In a robot's wrist two motor-driven pinions cross the joint between forearm and wrist. At each one a part is needed that holds the pinion's bearings, seals its shaft and lines up the two castings.

Measure from the joint face; plus is into the wrist.

- Forearm: a 54 mm recess, floor at −10 mm, round a hole that is 51 mm wide at its mouth.
- Wrist: a 54 mm recess to +3, then a 40 mm bore. The bearing's outer ring, 40 mm, begins at +6, behind a 0.2 mm shim.
- A 28 mm nut turns with the pinion from +1 to +6.
- The shaft is 15 mm at the seal, a 15 × 26 × 7 mm type that must keep grease from the motor.
- Thrust toward the forearm: up to 3.4 kN.
- Screws elsewhere pull the castings together.
- 200 a year.

Since the castings are already pulled together, the part needs no screws of its own. It is a stepped ring trapped between them, turned from 6061 bar.

The 53.96 mm body fills both recesses with 0.04 mm of play, so it also centres the wrist on the forearm. It ends at +2.8, 0.2 mm short of the recess floor. The load therefore goes through the 39.96 mm nose, which ends at +5.8 and bears on the shim.

The nose is bored 32 mm, which leaves 2 mm round the nut. The narrowest seat is the ledge in the forearm, 51 to 53 mm after the chamfers, or about 160 mm². There 3.4 kN presses with 21 MPa, low for aluminium.

The seal's 26 mm seat is 9 mm long, with a chamfer on the motor's side, from which the seal is pressed in. The ring itself goes in with flange sealant round its body, or grease would creep through the 0.04 mm of play to the motor.

The model, in FreeCAD:

```python
"""Pinion retainer."""

import FreeCAD as App
import Part
from FreeCAD import Vector

PLAY = 0.04  # off the diameter of a spigot that centres a drive
LEAD = 0.5  # lead-in chamfer
NIP = 0.2  # left beside a clamped bearing ring, so that the screws load the ring
SHIM = 0.2  # nominal; each shim is picked on the bench, by tooth contact and end play
B7203_OUTER = 40
PINION_SEAL_OUTER = 26
PAIR_START = 6
RETAINER_D = 54
RETAINER = [
    (PINION_SEAL_OUTER, -10, LEAD),
    (RETAINER_D - PLAY, -10, LEAD),
    (RETAINER_D - PLAY, 3 - NIP, LEAD),
    (B7203_OUTER - PLAY, 3 - NIP),
    (B7203_OUTER - PLAY, PAIR_START - SHIM, 0.3),
    (32, PAIR_START - SHIM),
    (32, -1),
    (PINION_SEAL_OUTER, -1),
]


def chamfered(section):
    """The points (radius, 0, z) of a half section, with its chamfers cut."""
    points, out = [Vector(p[0] / 2, 0, p[1]) for p in section], []
    for k, p in enumerate(points):
        if len(section[k]) > 2:
            for q in (points[k - 1], points[(k + 1) % len(points)]):
                out.append(p + (q - p).normalize() * section[k][2])
        else:
            out.append(p)
    return out


def turned(section):
    """Revolves a half section about z."""
    points = chamfered(section)
    half = Part.Face(Part.makePolygon(points + [points[0]]))
    return half.revolve(Vector(0, 0, 0), Vector(0, 0, 1), 360)


result = turned(RETAINER)
Part.show(result)
```
